Closes the upper rear of an instrument tower and carries its gas units, so that they come out with it. Datum: the seam to the lower cover, the tower's middle (+ toward the air-filter side), and the housing's rear edge.

- Housing: side walls 91 mm apart inside, open at the rear, top edge at 227. Countersunk M3 screws enter from both sides, 8 mm ahead of the rear edge, at heights 33, 115 and 197.
- Pump, 120 g: M3 at +17, heights 29 and 79.
- Valve, 55 g: M3 at ±7, height 147.
- Flow sensor, 15 g: M3 at -23 and -1, height 191.
- On the minus side wall a nut, 18.5 mm across corners, is centred at height 15, 20 mm ahead of the rear edge. It may stand at any angle.
- Laboratory air, occasional splashes. 200 a year.

Less than 200 g hangs on this cover, so 1.5 mm steel sheet is stiff enough. Laser cutting places all the holes in the flat, two bends make a channel, and enamel protects it.

The channel is nominally as wide as the housing inside, 91 mm, so its flanges spring in slightly as it enters. Its back stands 2 mm behind the housing's rear edge, and 15 mm flanges reach forward to the side screws. Three turns of an M3 thread in 1.5 mm sheet would be poor for a cover that is opened for service, so each flange takes three clinch nuts. Six 3.4 mm holes in the back hold pump, valve and sensor with screws from outside.

One flange would foul the gas fitting's nut. Its lower corner is notched 4 mm deep, up to 26 mm above the seam. The nut's corners then pass with about 1.7 mm to spare at any angle. The lower edge stops 0.3 mm above the seam.

CAD program (build123d, mm):

```python
"""Upper cover. x runs forward, with the housing's rear edge at -72; y = 0 is the tower's middle; z runs up, with the seam at 251."""

from build123d import *

UP = (0, 0, 1)
FRONT = (1, 0, 0)
LEFT = (0, -1, 0)
RIGHT = (0, 1, 0)
SIDES = ((-1, LEFT), (1, RIGHT))  # the gas panel is on the left
BOTH = (-1, 1)
UNDER = (Align.CENTER, Align.CENTER, Align.MAX)


def at(x, y, z, way=UP):
    """A place on a face, whose own z points out of that face."""
    return Location(Plane((x, y, z), x_dir=RIGHT if way[0] else FRONT, z_dir=way))


def lifted(places, by):
    return [place * Pos(0, 0, by) for place in places]


def behind(places, wall):
    """The same places on the other face of a wall."""
    return [place * Pos(0, 0, -wall) * Rot(180, 0, 0) for place in places]


THICK = 2
LIGHT = 1.5
CLEAR = {3: 3.4, 4: 4.5, 5: 5.5, 6: 6.6, 8: 8.2, 10: 10.2}
CLINCH = {3: (4.2, 6.3, 1.5), 4: (5.4, 7.9, 2)}  # self-clinching nut: hole, body, height
GAP = 0.3
TOWER_W = 95
TOWER_TOP = 478
TOWER_INSIDE = TOWER_W / 2 - THICK
COVER_REAR, COVER_FLANGE, COVER_SEAM, COVER_SCREW_X = -74, 15, 251, -64
UPPER_COVER_SCREWS = [at(COVER_SCREW_X, s * TOWER_W / 2, z, way) for s, way in SIDES for z in (448, 366, 284)]
COVER_NOTCH_X, COVER_NOTCH_TOP, COVER_NOTCH_R = -63, 277, 2  # the flange passes the gas fitting's nut, however that is turned
PUMP_MOUNT = 8
PUMP_MOUNT_PITCH = 50
PUMP = at(COVER_REAR + LIGHT + PUMP_MOUNT, 17, 305, FRONT)
VALVE = at(COVER_REAR + LIGHT, 0, 398, FRONT)
VALVE_HOLES = 14
FLOW_SENSOR = at(COVER_REAR + LIGHT, -12, 442, FRONT)
FLOW_HOLES = 22
PUMP_MOUNTS = [PUMP * Pos(0, s * PUMP_MOUNT_PITCH / 2, -PUMP_MOUNT) for s in BOTH]
UNIT_SCREWS = behind(PUMP_MOUNTS + [unit * Pos(s * pitch / 2, 0) for unit, pitch in ((VALVE, VALVE_HOLES), (FLOW_SENSOR, FLOW_HOLES)) for s in BOTH], LIGHT)


def holes(places, d, depth):
    with Locations(*places):
        Cylinder(d / 2, depth, align=UNDER, mode=Mode.SUBTRACT)


def cut_out(places, width, height, radius, wall):
    with BuildSketch(*places) as shape:
        RectangleRounded(width, height, radius)
    extrude(shape.sketch, -wall, mode=Mode.SUBTRACT)


def folded(plane, outside, gauge, span):
    """Bent sheet: one face runs through the corners, with the metal on its left; it reaches over span along the plane's normal."""
    corners = [Vector(p) for p in outside]
    inward = [(b - a).normalized().rotate(Axis.Z, 90) * gauge for a, b in zip(corners, corners[1:])]
    inside = [p + before + after for p, before, after in zip(corners, [Vector(), *inward], [*inward, Vector()])]
    with BuildSketch(plane.offset(min(span))) as section:
        with BuildLine():
            for skin, side in ((corners, 1), (inside, -1)):
                start = skin[0]
                for before, corner, after in zip(skin, skin[1:], skin[2:]):
                    radius = 2 * gauge if side * (corner - before).cross(after - corner).Z > 0 else gauge
                    enter, leave = (corner + (p - corner).normalized() * radius for p in (before, after))
                    Line(start, enter)
                    TangentArc(enter, leave, tangent=corner - enter)
                    start = leave
                Line(start, skin[-1])
            Line(corners[0], inside[0])
            Line(corners[-1], inside[-1])
        make_face()
    extrude(section.sketch, max(span) - min(span), dir=plane.z_dir)


def rear_cover(low, high, screws):
    edge = COVER_REAR + COVER_FLANGE
    folded(Plane.XY, [(edge, TOWER_INSIDE), (COVER_REAR, TOWER_INSIDE), (COVER_REAR, -TOWER_INSIDE), (edge, -TOWER_INSIDE)], LIGHT, (low, high))
    holes(lifted(screws, -THICK), CLINCH[3][0], LIGHT)


with BuildPart() as cover:
    rear_cover(COVER_SEAM + GAP, TOWER_TOP, UPPER_COVER_SCREWS)
    holes(UNIT_SCREWS, CLEAR[3], LIGHT)
    cut_out([at(COVER_REAR + COVER_FLANGE, -TOWER_INSIDE, COVER_SEAM, LEFT)], 2 * (COVER_REAR + COVER_FLANGE - COVER_NOTCH_X), 2 * (COVER_NOTCH_TOP - COVER_SEAM), COVER_NOTCH_R, LIGHT)

result = cover.part
```
